The mast's cap needs a blue warning light on its right side that people notice from in front, from the side and from behind. Design its lens; the cap's opening will be cut to suit.

Distances are rearward from the wheelbase's middle, outward from the centre line and up from the floor. From height 735 to 793 the cap is an octagon, 138 to 345 rearward and 113 outward. Its front corners are cut by 30 lengthwise and 52 across, its rear corners by 52 and 45. Below 735 it tapers in: at height 702 it runs from 144 to 292 rearward and 75 outward, with its front corners cut by 18 lengthwise and 22 across, its rear corners by 8 and 8. Its wall is 3 mm.

Inside, an LED board of 96 by 14 mm runs lengthwise from 170 to 266. It looks outward and 49° down, square to the taper, about 14 mm behind the taper's outer face.

Condensation drips on the cap. There is no load beyond wiping. 100 right-hand lenses a year.

The LEDs shine through the taper, so that is where the lens must run; the corners are what people see from front and rear. One lens covers all three.

Along the side it is a low strip from height 722 to 732. On the slope that is about 15 mm wide, enough for the 14 mm board. At the front corner it rises to 756 and at the rear corner to 753, so it shows from both ends.

Such a band, bent round two corners and over an edge, would need a costly mould. At 100 a year I print it in resin, tinted blue.

Its outer face is flush with the cap, so water runs past. It is 4 mm thick and is glued in with a 0.15 mm gap, which narrows to 0.11 mm along the slanting lower edge at the rear corner. The board does not reach behind the corners, so they get only the light that spreads inside the cap. Their brightness needs a trial.

CAD program (FreeCAD, mm):

```python
"""Right beacon."""

import FreeCAD as App
import Part
from FreeCAD import Vector

WALL = 3
BOND = 0.15
CAP_RINGS = [(702, (-292, -144, 75, 18, 22, 8, 8)), (735, (-345, -138, 113, 30, 52, 52, 45)), (793, (-345, -138, 113, 30, 52, 52, 45)), (802, (-336, -147, 104, 26, 47, 47, 41))]


def inset_points(points, by):
    """The corners of a convex, counter-clockwise outline, moved inward."""
    moved = []
    for before, here, after in zip(points[-1:] + points, points, points[1:] + points[:1]):
        a = Vector(here[0] - before[0], here[1] - before[1], 0).normalize()
        b = Vector(after[0] - here[0], after[1] - here[1], 0).normalize()
        k = by / (1 + a.dot(b))
        moved.append((here[0] - (a.y + b.y) * k, here[1] + (a.x + b.x) * k))
    return moved


def octagon(row, z, inset=0):
    rear, front, y, fx, fy, rx, ry = row
    half = [(front, y - fy), (front - fx, y), (rear + rx, y), (rear, y - ry)]
    points = [Vector(x, y, z) for x, y in inset_points(half + [(x, -y) for x, y in half[::-1]], inset)]
    return Part.makePolygon(points + points[:1])


def cap_form(inset):
    """Its slopes are about 45 degrees, so a wall reaches further across them."""
    shifts = [(-0.01 * inset, 1.4), (0.45 * inset, 1), (-0.41 * inset, 1), (-inset, 0.41)]
    return Part.makeLoft([octagon(row, z + dz, inset * k) for (z, row), (dz, k) in zip(CAP_RINGS, shifts)], True, True)


def beacon_zone(gap):
    """The lens wraps the front corner, runs low along the side and rises at the rear corner."""
    line = [(-130, 722), (-130, 756), (-171, 756), (-171, 732), (-291, 732), (-291, 753), (-350, 753), (-350, 735), (-300, 722)]
    points = [Vector(x, 64 + gap, z) for x, z in line]
    zone = Part.Face(Part.makePolygon(points + points[:1])).extrude(Vector(0, 130 - (64 + gap), 0))
    return zone.common(zone.translated(Vector(gap, 0, -gap))).common(zone.translated(Vector(-gap, 0, gap)))


def make_left_beacon():
    return cap_form(0).cut(cap_form(WALL + 1)).common(beacon_zone(BOND)).removeSplitter()


result = make_left_beacon().mirror(Vector(0, 0, 0), Vector(0, 1, 0))
Part.show(result)
```
